- Permanent pivot, guide or stop pin for flat levers in a switch mechanism, used in five places.
- Datum: face of the 3 mm steel plate that carries it, which has a 5.1 mm hole.
- On that face moves a 3 mm part with a 7.3 mm hole or slot. In one place it is a 2 mm lever with a 1 mm washer. It must stay free after fitting.
- Behind one carrying plate only 3 mm is free, and the plate swings there.
- Two stand 13 mm apart, one of them only a stop.
- Worst load: a see-saw lever that forces stuck contacts open. A 150 N pull at 106 mm acts on it 40 mm from the handle's axis, and the pivot takes both ends: 2 x 150 x 106 / 40 = 800 N, 1.7 mm above the datum.
- Dry rooms, some grease. 7,500 a year.

A plain rivet would clamp its lever. This one has a shoulder, so that setting the tail squeezes only the carrying plate. One size serves all five places, because each has the same 3 mm plate and 3 mm moving stack.

The shoulder is 7 mm in diameter, 0.3 mm under the levers' holes, and 3.4 mm long, which leaves 0.4 mm of end play. The 11 mm head covers the 7.3 mm hole by almost 2 mm all round, and still leaves 2 mm between the two pins that stand 13 mm apart.

The tail is 5 mm in diameter and spun over to a head 7.5 mm wide and 1.5 mm high, half of the 3 mm that is free behind the swinging plate. It is turned from soft C10C bar and zinc plated.

Even if the shoulder's seat gave no help, 800 N would bend the tail with 800 x 1.7 / 12.3 = 111 MPa, which this steel bears.

CAD program (build123d, mm):

```python
"""Short rivet."""

from build123d import *

PLATE = 3
PLAY = 0.2
SHOULDER_D = 7
TAIL_D = 5


def riveted_tail(grip, as_set):
    """Tail through a stack below z = 0, as set or as turned."""
    r, head, high = TAIL_D / 2, 3.75, 1.5
    if as_set:
        return [(0, -grip - high), (head, -grip - high), (head, -grip), (r, -grip), (r, 0)]
    end = -grip - high * (head / r) ** 2
    return [(0, end), (r, end), (r, 0)]


def shoulder_rivet(grip, as_set=True):
    r, top = SHOULDER_D / 2, PLATE + 2 * PLAY
    return riveted_tail(grip, as_set) + [(r, 0), (r, top), (5.5, top), (5.5, top + 1.3), (5, top + 1.8), (0, top + 1.8)]


profile = shoulder_rivet(PLATE)

with BuildPart() as part:
    with BuildSketch(Plane.XZ):
        Polygon(*profile, align=None)
    revolve(axis=Axis.Z)

result = part.part
```
